The head of a desk figure turns and nods on a ball, and stays where it is put. Below the ball sits the piece in question, which passes a spring's push on to it.

Measure from the ball's centre, downward. The ball is 30 mm, anodised aluminium, cut flat at 14 mm. A retaining ring holds it from above, down to the centre plane. The cup slides in a printed bore of 35.4 mm, whose floor is at 18.1 mm. On that floor lies a wave spring, 27.8 to 34.2 mm across and 3.9 mm high when fitted, which pushes up with 70 N. Inside it stands a stop, 18 to 25 mm across and 3.1 mm high.

A hand on the head may press down with 100 N; the stop must then take over from the spring. Motion is slow and by hand, indoors, without grease. Yearly need: 50.

Acetal turned from rod gives a smooth, dry seat for the ball, and a round part like this is quick on a lathe at any quantity.

The cup is 35 mm across, which leaves 0.2 mm a side in the bore. Its back lies 14.2 mm below the ball's centre: exactly the spring's 3.9 mm above the floor, and 0.8 mm above the stop. A hard press therefore sinks it 0.8 mm and no more.

The spherical seat starts 6 mm below the centre, clear of the retaining ring, where the wall is still 3.7 mm thick. An 18 mm hole removes the middle. Contact then stays between 9 and 13.8 mm radius, where friction has a useful lever against turning. That band still projects 343 mm², so 100 N gives only 0.3 MPa. The back face stays flat and wide enough to cover both spring and stop.

The part in FreeCAD (millimetres):

```python
"""Neck cup."""

import FreeCAD as App
import Part
from FreeCAD import Vector

SEAT_PLAY = 0.04  # on the radius of a ball's seat, before its spring closes it
NECK_BALL = 30
NECK_CUP = dict(ball=NECK_BALL, d=35, rim=6, back=14.2, hole=18, edge=0.3)


def ball_cup(ball, d, rim, back, hole, edge):
    """Is pressed on the ball from the +z side."""
    cup = Part.makeCylinder(d / 2, back - rim, Vector(0, 0, rim))
    cup = cup.makeChamfer(edge, [e for e in cup.Edges if isinstance(e.Curve, Part.Circle)])
    cup = cup.cut(Part.makeSphere(ball / 2 + SEAT_PLAY))
    return cup.cut(Part.makeCylinder(hole / 2, 2 * back))


result = ball_cup(**NECK_CUP)
Part.show(result)
```
